Please design the top rail for the ends of a doll cradle, the part a child grabs to push it. It spans two posts whose facing sides are 260 mm apart. Datum: midway between them, on the line of their axes, z up.

Each post offers an upright round-ended mortise, 7 mm wide, 15 high and 14.5 deep, centred at z = -5, for a glued joint. The post tops are at z = 21.5, and the rail should stay below them. Two 7.9 mm spindles rise into it at x = ±50 and end at z = -4. The neighbouring side rails have their undersides at z = -13.5, and this rail should line up with them.

The worst load is 100 N, level and square to the rail, at the middle of its top edge. Indoor use, bare hands; 4,000 a year.

The sideways push both bends and twists this rail. Bending is mild: 100 x 260 / 4 = 6,500 N mm, or about 5 MPa at the crown of a 15 mm thick rail. The twist matters more. The crown stands 25.5 mm above the tenons' middle, so each tenon takes 50 N x 25.5 mm = 1.3 N m. That is about 8 MPa in shear, against an expected 10 to 15, so I fill the mortise's section and use 14 mm of its depth. This joint should be tested.

The underside is straight and level with the side rails. The top is one arc, from 20 mm high at the posts to 34 at the middle, which ends 1 mm below the post tops. Maple is routed from planed board with the grain along the span, then tenoned, and bored from below with 8 mm holes 10 deep. The long edges are chamfered 1 mm for the hands, and the wood is oiled.

The model, in FreeCAD:

```python
"""Arched rail. Its underside is level with that of the upper side rails."""

import FreeCAD as App
import Part
from FreeCAD import Vector

WIDTH = 300
EASE = 1  # chamfer on the long edges
POST = 20
RAIL_T = 15
RAIL_H = 27
END_L = WIDTH - 2 * POST
ARCH_END, ARCH_CROWN = 20, 34  # heights of the arched rail
TENON_T, TENON_H, TENON_Z = 7, 15, -5  # section of every round-ended mortise; z of its middle, from the datum between the posts
TENON_L, GLUE_FIT = 14, 0.1  # the end rails' tenons are glued
LEAD_IN = 0.5
END_PITCH = 100
END_SPINDLES = [-END_PITCH / 2, END_PITCH / 2]
SOCKET_D, SOCKET_DEPTH = 8, 10  # the spindles are glued into blind holes


def tenons(shoulders, length, fit):
    """The tenons at both ends of a rail along x"""
    x = shoulders / 2
    r = (TENON_T - fit) / 2
    top = TENON_Z + (TENON_H - TENON_T) / 2
    bottom = TENON_Z - (TENON_H - TENON_T) / 2
    a, b = Vector(x, -r, bottom), Vector(x, r, bottom)
    c, d = Vector(x, r, top), Vector(x, -r, top)
    outline = Part.Wire([
        Part.Arc(a, Vector(x, 0, bottom - r), b).toShape(),
        Part.LineSegment(b, c).toShape(),
        Part.Arc(c, Vector(x, 0, top + r), d).toShape(),
        Part.LineSegment(d, a).toShape(),
    ])
    tenon = Part.Face(outline).extrude(Vector(length, 0, 0))
    end = max(tenon.Faces, key=lambda face: face.CenterOfMass.x)
    tenon = tenon.makeChamfer(LEAD_IN, end.Edges)
    return [tenon, tenon.mirror(Vector(0, 0, 0), Vector(1, 0, 0))]


x, y, z = END_L / 2, -RAIL_T / 2, -RAIL_H / 2
left, right = Vector(-x, y, z + ARCH_END), Vector(x, y, z + ARCH_END)
sides = Part.makePolygon([left, Vector(-x, y, z), Vector(x, y, z), right])
arch = Part.Arc(right, Vector(0, y, z + ARCH_CROWN), left).toShape()
rail = Part.Face(Part.Wire(sides.Edges + [arch])).extrude(Vector(0, RAIL_T, 0))
rail = rail.makeChamfer(EASE, [edge for edge in rail.Edges if edge.Length > END_L / 2])
rail = rail.fuse(tenons(END_L, TENON_L, GLUE_FIT))
rail = rail.cut([
    Part.makeCylinder(SOCKET_D / 2, SOCKET_DEPTH, Vector(spindle, 0, z))
    for spindle in END_SPINDLES
])

result = rail
Part.show(result)
```
